One of two like cameras on a lander needs a front ring that holds its window and tells it from the other at a glance, from any side.

Datum is the front face of the hull, a tube of 55 mm outside diameter with six M2.5 tapped holes on a 50 mm circle. The window is a disc of 40 by 6 mm that stands on that face, over a face seal, and must be pressed down until it touches. The lens ends 1 mm behind the face and sees 40° to each side of its axis. Behind the face the hull is free for 80 mm, up to a clamp block.

The ring lives in seawater for weeks and gets knocked on deck. Screw heads shouldn't stand out in front. Twenty a year.

The window lies in a recess of 40.6 by 5.5 mm, under a 3 mm lip that holds it down. Were the recess as deep as the disc, the ring would seat on the hull first, and a disc that is 0.1 mm thin could stay 0.1 mm off the face, on its seal. With 0.5 mm less, the lip presses first, and the ring stands 0.5 mm off the hull; its screws are drawn up crosswise, a little at a time, to keep it level. Sheet sold as 6 mm can be 0.3 mm thin, and cast sheet more, so each disc is measured, and one under 5.6 mm isn't fitted. The lip's opening is 30 mm. Its front lies 10 mm ahead of the lens, where the view needs a radius of about 8.4 mm plus the lens's own opening, so nothing is cut off.

A ring of 9 mm would show little colour from the side. This one runs back over the hull as a skirt, 36 mm long in all, and is anodised red. The skirt is 58 mm outside and 55.4 mm inside, which slides over the tube and stops well short of the clamp.

It is turned from 6061 bar, then milled and drilled. The six head seats are 2.5 mm deep, so M2.5 heads lie flush, and open to the rim, so that grit washes out. The front edge has a 3 mm radius against knocks.

The part in build123d (millimetres):

```python
"""Hooded ring. Its front lies on z = 0, and the hull's front face, the datum, on z = 9; the hull runs toward +z."""

from math import cos, radians, sin
from build123d import *

CAM_D = 55
FRONT_RING_L = 9
RING_EDGE_R = 3
APERTURE_D = 30
LEAD_IN = 0.6
END_PCD = 50
END_SCREWS = 6
END_HOLE = 2.8
END_NOTCH = 5
FRONT_SINK = 2.5
WINDOW_D, WINDOW_T, WINDOW_PLAY = 40, 6, 0.6
RING_GAP = 0.5  # the ring stands this far off the hull, so that its lip presses the window down first
HOOD_D, HOOD_L, HOOD_PLAY = 58, 36, 0.4  # the red front ring reaches back over the tube
BASE = (Align.CENTER, Align.CENTER, Align.MIN)
TOP = (Align.CENTER, Align.CENTER, Align.MAX)


def ring_of(diameter, count, start=90):
    return [(diameter / 2 * cos(radians(start + 360 * k / count)), diameter / 2 * sin(radians(start + 360 * k / count))) for k in range(count)]


END_HOLES = ring_of(END_PCD, END_SCREWS)


def rims(part, radius, *heights):
    return [e for e in part.edges().filter_by(GeomType.CIRCLE) if abs(e.radius - radius) < 0.01 and any(abs(e.arc_center.Z - z) < 0.01 for z in heights)]


def screw_notches(face, sink):
    """The seats of an end ring's screw heads, open to the rim, for a face at that height."""
    with BuildPart() as notches:
        with BuildSketch(Plane.XY.offset(face)):
            with PolarLocations(END_PCD / 2 + END_NOTCH / 2, END_SCREWS, 90):
                SlotCenterToCenter(END_NOTCH, END_NOTCH)
        extrude(amount=sink, both=True)
    return notches.part


diameter = HOOD_D
length = HOOD_L

with BuildPart() as ring:
    Cylinder(diameter / 2, length, align=BASE)
    Cylinder(APERTURE_D / 2, length, align=BASE, mode=Mode.SUBTRACT)
    with Locations((0, 0, FRONT_RING_L - RING_GAP)):
        Cylinder((WINDOW_D + WINDOW_PLAY) / 2, WINDOW_T - RING_GAP, align=TOP, mode=Mode.SUBTRACT)
        if length > FRONT_RING_L:
            Cylinder((CAM_D + HOOD_PLAY) / 2, length, align=BASE, mode=Mode.SUBTRACT)
    fillet(rims(ring, diameter / 2, 0), RING_EDGE_R)
    chamfer(rims(ring, APERTURE_D / 2, 0) + rims(ring, (WINDOW_D + WINDOW_PLAY) / 2, FRONT_RING_L - RING_GAP) + rims(ring, (CAM_D + HOOD_PLAY) / 2, length), LEAD_IN)
    add(screw_notches(0, FRONT_SINK), mode=Mode.SUBTRACT)
    with Locations(*END_HOLES):
        Cylinder(END_HOLE / 2, FRONT_RING_L, align=BASE, mode=Mode.SUBTRACT)

result = ring.part
```
